A motor hangs under the plastic plate of a toy car, and this piece holds it there. Datum: the plate's underside, above the motor's centre line, 15 mm behind the motor's front face.

The motor:
- is a steel can 20.1 mm across with two flats 15.1 mm apart, one of them against the plate;
- changes from steel to plastic 5 mm behind the datum, with wire terminals underneath from there on;
- weighs 17 g and reacts 1.5 mN m at stall.

The fixing:
- four 2.3 mm screws driven up into the plate, 12.5 mm to each side of the centre line and 2.5 mm ahead of and behind the datum, with heads 3.9 mm across;
- no rattle, though can sizes vary slightly.

The piece may reach 18 mm below the plate. Indoor use; 100,000 a year.

To hold without rattle, the piece has to be a spring. A strap of 0.3 mm DC01, stamped and bent, flexes enough to take up small differences between cans; nickel plating protects it.

It is bent 0.2 mm tighter than the motor. The inside is 14.9 mm deep for a 15.1 mm can, so the flanges pull up to the plate only as the screws tighten, and the can stays pressed against the plate.

The shape follows the can: a flat bottom, slanted facets 35° from the upright, and straight sides. That grips the flat and the round parts together, so the can cannot turn under its torque.

The strap is 10 mm wide and ends where the steel can ends, clear of the plastic cap and terminals. It is 15.2 mm high. The flanges span 30 mm and have 2.4 mm clearance holes.

The part in FreeCAD (millimetres):

```python
"""Motor strap. Bottom on z = 0, flanges up against the plate."""

import math
import FreeCAD as App
import Part
from FreeCAD import Vector

GRID = 5
CLEAR_D = 2.4
MOTOR_D = 20.1
MOTOR_FLATS = 15.1
STRAP_W = 10
STRAP_T = 0.3
STRAP_R = 0.3
STRAP_FACET = 35                # the slanted sides, from the upright
STRAP_PINCH = 0.2               # it is bent that much tighter than the motor
STRAP_HOLE_Y, STRAP_SPAN, STRAP_CORNER_R = 12.5, 30, 1
STRAP_DEPTH = MOTOR_FLATS + STRAP_T - STRAP_PINCH


def strap_corners():
    """One half of the strap's middle line, from the bottom out to the flange's end, as (y, z)."""
    facet, radius = math.radians(STRAP_FACET), (MOTOR_D + STRAP_T) / 2 - STRAP_PINCH
    flat = (MOTOR_FLATS + STRAP_T) / 2 - STRAP_PINCH
    axis_z, flange_z = STRAP_T / 2 + flat, STRAP_DEPTH - STRAP_T / 2
    return [((radius - flat * math.sin(facet)) / math.cos(facet), STRAP_T / 2), (radius, axis_z - radius * math.tan(facet / 2)),
            (radius, flange_z), (STRAP_SPAN / 2, flange_z)]


def strap_side(points, offset):
    """One face of the bent sheet, offset to the left of its middle line: its edges, first and last point."""
    x_axis, bend_r = Vector(1, 0, 0), STRAP_R + STRAP_T / 2
    first = points[0] + x_axis.cross((points[1] - points[0]).normalize()) * offset
    edges, start = [], first
    for before, corner, after in zip(points, points[1:], points[2:]):
        u, v = (corner - before).normalize(), (after - corner).normalize()
        inward = (v - u).normalize()
        centre = corner + inward * (bend_r / math.cos(u.getAngle(v) / 2))
        turn = math.copysign(1, x_axis.dot(u.cross(v)))     # 1 to the left, -1 to the right
        r = bend_r - turn * offset
        arc_start = centre - x_axis.cross(u) * (turn * r)
        arc_end = centre - x_axis.cross(v) * (turn * r)
        edges.append(Part.LineSegment(start, arc_start).toShape())
        edges.append(Part.Arc(arc_start, centre - inward * r, arc_end).toShape())
        start = arc_end
    last = points[-1] + x_axis.cross((points[-1] - points[-2]).normalize()) * offset
    edges.append(Part.LineSegment(start, last).toShape())
    return edges, first, last


half = strap_corners()
middle = [Vector(-STRAP_W / 2, y, z) for y, z in [(-y, z) for y, z in reversed(half)] + half]
upper, upper_first, upper_last = strap_side(middle, STRAP_T / 2)
lower, lower_first, lower_last = strap_side(middle, -STRAP_T / 2)
profile = Part.Wire(upper + [Part.LineSegment(upper_last, lower_last).toShape()]
                    + lower[::-1] + [Part.LineSegment(lower_first, upper_first).toShape()])
strap = Part.Face(profile).extrude(Vector(STRAP_W, 0, 0))

ends = [e for e in strap.Edges
        if abs(abs(e.CenterOfMass.y) - STRAP_SPAN / 2) < 1e-3
        and abs(abs(e.CenterOfMass.x) - STRAP_W / 2) < 1e-3]
strap = strap.makeFillet(STRAP_CORNER_R, ends)

holes = [Part.makeCylinder(CLEAR_D / 2, STRAP_DEPTH + 1, Vector(x, y, 0))
         for x in (-GRID / 2, GRID / 2) for y in (-STRAP_HOLE_Y, STRAP_HOLE_Y)]
strap = strap.cut(holes)

result = strap
Part.show(result)
```
